When a radio-steered mower backs into a wall, something other than its rear switches has to take the push, which can reach 1,700 N. The same part, 2,000 a year, protects two of them, each on a flat sheet. One is a stop button with a 29.5 mm collar and a 40 mm head, standing 39 mm out. The other is a battery isolator with a 29 mm nut and a key standing 36 mm out. A gloved hand must still hit the button or turn the key at once. Rain and mud reach both.

The hand needs a free path and the wall must not have one, so two wings stand beside the switch and leave it open above, below and behind. A 3 mm S235 strip, 44 mm high, is laser-cut and bent twice into a U, then welded to the sheet and coated with it.

The wings stand 42 mm out, 3 mm beyond the button and 6 mm beyond the key. That holds off a flat wall; a post or tree trunk can still bulge in between them. They are 90 mm apart inside, which leaves 25 mm on each side of the button's head for gloved fingers.

Their tips have 10 mm radii, so 24 mm of each edge takes the blow: 1,700 N on 2 x 24 x 3 mm is 12 MPa. A 32 mm hole in the base clears both the collar and the nut, so one part serves both switches.

The part in build123d (millimetres):

```python
"""Switch guard. Its wings take a blow from behind in place of the stop button or the isolator's key. Origin: in the face it is welded to; z points out from the sheet, y up the mower"""

from build123d import *

SHIELD_GAP, SHIELD_H, SHIELD_OUT, SHIELD_T, SHIELD_HOLE = 90, 44, 42, 3, 32


def corner(sketch, point):
    return sketch.vertices().sort_by_distance((*point, 0))[0]


def rounded(points, radius):
    """A polygon with round corners: one radius, or one for each corner."""
    radii = radius if isinstance(radius, (list, tuple)) else [radius] * len(points)
    area = sum(a[0] * b[1] - b[0] * a[1] for a, b in zip(points, points[1:] + points[:1]))
    with BuildSketch() as outline:
        Polygon(*(points if area > 0 else points[::-1]), align=None)
        for point, r in zip(points, radii):
            if r:
                fillet(corner(outline, point), r)
    return outline.sketch


def bent(points, t, r):
    """The section of a bent sheet: the points run along one face, the metal lies to their left, r is the inner radius."""
    ways = [(Vector(b) - Vector(a)).normalized() for a, b in zip(points, points[1:])]
    lefts = [Vector(-w.Y, w.X) for w in ways]
    mitres = [lefts[0], *((a + b) / (1 + a.dot(b)) for a, b in zip(lefts, lefts[1:])), lefts[-1]]
    other = [(p[0] + t * m.X, p[1] + t * m.Y) for p, m in zip(points, mitres)]
    near = [r + t if a.cross(b).Z > 0 else r for a, b in zip(ways, ways[1:])]
    return rounded(list(points) + other[::-1], [0, *near, 0, 0, *(2 * r + t - v for v in near[::-1]), 0])


half = SHIELD_GAP / 2 + SHIELD_T
with BuildPart() as guard:
    with BuildSketch(Plane.XZ):
        add(bent([(-half, SHIELD_OUT), (-half, 0), (half, 0), (half, SHIELD_OUT)], SHIELD_T, SHIELD_T))
    extrude(amount=SHIELD_H / 2, both=True)
    fillet(guard.edges().filter_by(Axis.X).group_by(Axis.Z)[-1], 10)
    Hole(SHIELD_HOLE / 2)

result = guard.part
```
